Closes a drone's hollow front left arm from below and carries a folding leg. Yearly need: 300,000. Origin on the rotor axis at the arm's underside, x outward, z up, mm.

- Arm: walls 1 thick, but 1.6 above the cover from x −44 to −64; pod outer radius 9.4, with a beak out to x 12. Underside at z 0, rising to z 3 between x −52.5 and −56. Screw bosses at (−36, 0), (−59.5, 0), (0, ±9.7), ending at z 2.2, 5.2 and 1, for 1.4 × 4 tapping screws with heads 2.7 wide and 1.16 high. A sleeve round the hinge post ends at z 4.67.
- Lower rotor bush: 3 diameter, flange seat at z 3.9, in line with one in the arm.
- Motor: 7 diameter, axis z 5.5, x −10.4 to −26.4, pressed up by a 1.5 foam pad. Its pinion ends at x −5.6 and must stay on.
- Hinge post: 3.8 diameter at (−69.2, 4.5), with a rubber ring, 3.5 bore, 1 cord, whose top bears at z 3.57.
- Leg: pivot at x −5.5, z −3, on a 1.4 pin; cheeks 3.8 apart inside, with catch grooves 0.4 deep at x −0.7, z −6. It must click in.
- A 0.3 m fall brings 0.28 J.

The two bushes must line up, so the cover's round end is a pilot that enters the pod with 0.02 mm play. The beak has 0.04 mm, and elsewhere the edge has at least 0.1 mm. It is an ABS moulding, 1 mm thick, with low lips along the channel to stiffen it.

A boss holds the lower bush. The floor leaves 1 mm under the motor, so the 1.5 mm pad is squeezed by a third. Two saddles stand 0.1 mm clear of the can as a backstop. A rib stands 0.5 mm beyond the pinion's end and stops it from working off. At the hinge, a 6.1 mm seat backs the rubber ring. The heads of the two screws along the arm sink 1.2 mm.

For the leg, a solid lug 3.6 mm wide takes the pin. Beside it two prongs, 4 mm wide and 0.9 mm thick at the tip, carry 45° ridges that snap into the grooves. The plate itself stops the leg, so a landing straight down does not load the prongs. A sliding one can: the foot bears 4.8 mm outward of the pivot and 22 mm below it, so a drag toward the hinge of more than 4.8 / 22 = 0.22 of the foot's load pulls on the prongs, and a hard one folds the leg. The fall remains to be tested.

CAD program (CadQuery, mm):

```python
"""Front left cover."""

import math
import cadquery as cq

WALL = 1.0
SHELL_RIB = 1.1
DRAFT = 1
RIB_DRAFT = 0.6
CLEAR_D = 1.6
SINK_D, SINK_DEPTH, CUP_D = 3.0, 1.2, 4.9  # counterbore for a screw head and the cup round it
RING_SQUEEZED = 0.8  # friction rings: O-rings of 1 mm cord, squeezed 20%
STOP_PLAY = 0.03
ARM_W, ARM_H = 9.6, 11
ROOT_R = 5.2
ROOT_BOTTOM = 3
FRONT = dict(rotor=(79, 66), hinge=(21, 28), heading=29.5, outside=(-60, 8), inside=(-56, 12))
STEP_X = (-56, -52.5)  # the underside rises to the root here
POD_R = 9.4
BEAK = [(4, -8), (8.8, -6.2), (12, -1.6), (12, 1.6), (8.8, 6.2), (4, 8)]
LUG_Y = 9.7
LUG_D = 3.6
VENT_X = -12
VENT_PITCH = 4.2
COVER_PLAY, LIP_LENGTH, LIP_Y, LIP_TOP = 0.1, 43, 2.3, 2.5
PILOT_PLAY = 0.02
COVER_SCREWS = ((-36, 0), (-59.5, ROOT_BOTTOM))  # x, and the height of the underside there
POST_D = 3.8
POST_PLAY = 0.2
END_PLAY = 0.2
RING_SEAT_D = 6.1
RING_SEAT = RING_SQUEEZED - END_PLAY - STOP_PLAY
SLEEVE_Z = ROOT_BOTTOM + RING_SEAT + SHELL_RIB
MOTOR_D = 7
MOTOR_L = 16
MOTOR_SHAFT_L = 5
MOTOR_X = -10.4
MOTOR_Z = 5.5
SADDLE_PLAY = 0.1
CRADLES_X = [VENT_X - VENT_PITCH * k for k in (0.5, 2.5)]
BUSH_D = 3
BUSH_BOSS_D, BUSH_PRESS, LOW_BUSH_Z = 5.4, 0.015, 3.9
LEG_PIVOT = (-5.5, -3)
LEG_W = 6.1
LEG_WALL = 1.15
LEG_PIN = (1.4, 6)
LEG_LUG_R = 1.7
CATCH_AT, CATCH_W, CATCH_H = (-4.8, -3), 4, 0.35  # two prongs of the cover click into grooves inside the leg's cheeks, and behind their edges when it is folded
PRONG_Y = (0.85, 1.75)
PRONG_TIP = 0.8
LEG_CHEEK = LEG_W / 2 - LEG_WALL
FAR = 150


def sin(degrees):
    return math.sin(math.radians(degrees))


def cos(degrees):
    return math.cos(math.radians(degrees))


def tan(degrees):
    return math.tan(math.radians(degrees))


def polar(radius, degrees, centre=(0, 0)):
    return centre[0] + radius * cos(degrees), centre[1] + radius * sin(degrees)


def outline(circles, inset=0.0):
    """A closed wire, anticlockwise like a belt round circles (x, y, radius; negative if hollow)."""
    ahead = [*circles[1:], circles[0]]
    normals = [math.degrees(math.atan2(b[1] - a[1], b[0] - a[0]) - math.acos((a[2] - b[2]) / math.dist(a[:2], b[:2]))) for a, b in zip(circles, ahead)]
    belt = cq.Workplane("XY").moveTo(*polar(circles[0][2] - inset, normals[-1], circles[0]))
    for k, (a, b) in enumerate(zip(circles, ahead)):
        turn = (normals[k] - normals[k - 1]) % 360 - 360 * (a[2] < 0)
        middle, end = (polar(a[2] - inset, normals[k - 1] + turn * f, a) for f in (0.5, 1))
        belt = belt.threePointArc(middle, end).lineTo(*polar(b[2] - inset, normals[k], b))
    return belt.close()


def slab(x0, x1, y0, y1, z0, z1):
    return cq.Workplane("XY", origin=(min(x0, x1), min(y0, y1), min(z0, z1))).box(abs(x1 - x0), abs(y1 - y0), abs(z1 - z0), centered=False)


def rib(x0, x1, y0, y1, root, tip):
    """A drafted rib that has its size at the tip."""
    length, width, spread = x1 - x0, y1 - y0, 2 * abs(tip - root) * tan(RIB_DRAFT)
    return (
        cq.Workplane("XY", origin=((x0 + x1) / 2, (y0 + y1) / 2, root))
        .rect(length + spread, width + spread)
        .workplane(offset=tip - root)
        .rect(length, width)
        .loft(ruled=True)
    )


def boss(x, y, d, root, tip):
    """A drafted round that has its diameter at the tip."""
    height = tip - root
    return cq.Workplane(obj=cq.Solid.makeCone(d / 2 + height * tan(RIB_DRAFT), d / 2, height, cq.Vector(x, y, root)))


def pin(x, y, d, z0, z1):
    return cq.Workplane("XY", origin=(x, y, z0)).circle(d / 2).extrude(z1 - z0)


def cross_rod(x, z, d, length):
    """A rod along y, centred on the arm."""
    return cq.Workplane("XZ", origin=(x, length / 2, z)).circle(d / 2).extrude(length)


def hinge_of(arm):
    """The hinge in the right-hand arm's own frame."""
    x, y = arm["hinge"][0] - arm["rotor"][0], arm["hinge"][1] - arm["rotor"][1]
    return x * cos(arm["heading"]) + y * sin(arm["heading"]), y * cos(arm["heading"]) - x * sin(arm["heading"])


def arm_plan(arm):
    (out_x, out_r), (in_x, in_r) = arm["outside"], arm["inside"]
    return [(0, 0, ARM_W / 2), (out_x, ARM_W / 2 - out_r, out_r), (*hinge_of(arm), ROOT_R), (in_x, -ARM_W / 2 - in_r, -in_r)]


def under_arm(rise=0.0):
    """All that lies under an arm's stepped underside, or under a face that much higher."""
    a, b = (x + rise * 0.4 for x in STEP_X)
    points = [(-FAR, ROOT_BOTTOM + rise), (a, ROOT_BOTTOM + rise), (b, rise), (FAR, rise), (FAR, -FAR), (-FAR, -FAR)]
    return cq.Workplane("XZ", origin=(0, FAR, 0)).polyline(points).close().extrude(2 * FAR)


def prong():
    """A springy half of the leg's catch; its ridge has 45 degree flanks and ends."""
    x, z = LEG_PIVOT[0] - CATCH_AT[0], LEG_PIVOT[1] + CATCH_AT[1]
    half, foot, crest = CATCH_W / 2, PRONG_Y[1] - 0.05, LEG_CHEEK + CATCH_H - STOP_PLAY
    height = crest - foot
    flank = height + 0.06
    ridge = (
        cq.Workplane(cq.Plane(origin=(x, foot, z), xDir=(1, 0, 0), normal=(0, 1, 0)))
        .rect(2 * half, 2 * flank)
        .workplane(offset=height)
        .rect(2 * (half - height), 2 * (flank - height))
        .loft(ruled=True)
    )
    return rib(x - half, x + half, *PRONG_Y, 0, z - PRONG_TIP).union(ridge)


# closes the arm from below
hinge = hinge_of(FRONT)
pilot_inset = WALL + 2 * WALL * tan(DRAFT) + PILOT_PLAY
strip = outline(arm_plan(FRONT), WALL + COVER_PLAY + (ROOT_BOTTOM + WALL) * tan(DRAFT)).extrude(ROOT_BOTTOM + WALL)
cover = (
    strip.union(cq.Workplane("XY").circle(POD_R - pilot_inset).extrude(WALL))
    .union(cq.Workplane("XY").polyline(BEAK).close().offset2D(-pilot_inset, "intersection").extrude(WALL))
    .union(cq.Workplane("XY").slot2D(2 * LUG_Y + LUG_D, LUG_D, 90).extrude(WALL))
    .intersect(under_arm(WALL))
    .cut(under_arm())
)

# lips that stiffen it and find the channel
for s in (1, -1):
    cover = cover.union(strip.intersect(slab(-LIP_LENGTH, 0, s * LIP_Y, s * ARM_W, WALL, LIP_TOP)))

cover = cover.union(boss(0, 0, BUSH_BOSS_D, WALL, LOW_BUSH_Z))
cover = cover.union(boss(*hinge, RING_SEAT_D + 1.6, ROOT_BOTTOM + WALL, SLEEVE_Z))
cover = cover.union(rib(MOTOR_X + MOTOR_SHAFT_L + 0.3, -BUSH_D / 2 - 0.8, -SHELL_RIB / 2, SHELL_RIB / 2, WALL, MOTOR_Z - 0.8))  # keeps the pinion on its shaft
for x, z in COVER_SCREWS:
    cover = cover.union(boss(x, 0, CUP_D, z + WALL, z + SINK_DEPTH + WALL))

can = cq.Workplane("YZ", origin=(MOTOR_X - MOTOR_L, 0, MOTOR_Z - SADDLE_PLAY)).circle(MOTOR_D / 2).extrude(MOTOR_L)
for x in CRADLES_X:
    cover = cover.union(rib(x - SHELL_RIB / 2, x + SHELL_RIB / 2, -3.3, 3.3, WALL, 3).cut(can))

cover = (
    cover.cut(pin(0, 0, BUSH_D - BUSH_PRESS, WALL, LOW_BUSH_Z))
    .cut(pin(*hinge, POST_D + POST_PLAY, 0, ARM_H))
    .cut(pin(*hinge, RING_SEAT_D, 0, ROOT_BOTTOM + RING_SEAT))
    .cut(cq.Workplane("XY").pushPoints([(0, LUG_Y), (0, -LUG_Y)]).circle(CLEAR_D / 2).extrude(WALL))
)
for x, z in COVER_SCREWS:
    cover = cover.cut(pin(x, 0, SINK_D, z, z + SINK_DEPTH)).cut(pin(x, 0, CLEAR_D, z, ARM_H))

vents = (
    cq.Workplane("XY", origin=(MOTOR_X - MOTOR_L - 1.5, 0, 0))
    .rarray(VENT_PITCH - 0.4, 2.7, 2, 2)
    .slot2D(2.6, 1.6)
    .extrude(WALL)
)
cover = cover.cut(vents)

# the lug on which the leg turns, and its catch
x, z = LEG_PIVOT
lug = rib(x - LEG_LUG_R, x + LEG_LUG_R, COVER_PLAY - LEG_CHEEK, LEG_CHEEK - COVER_PLAY, 0, z - LEG_LUG_R).intersect(
    slab(x - 3, x + 3, -3, 3, z, 0).union(cross_rod(x, z, 2 * LEG_LUG_R, 6))
)
cover = cover.union(lug).cut(cross_rod(x, z, LEG_PIN[0], 6))
cover = cover.union(prong()).union(prong().mirror("XZ"))

result = cover.mirror("XZ")
```
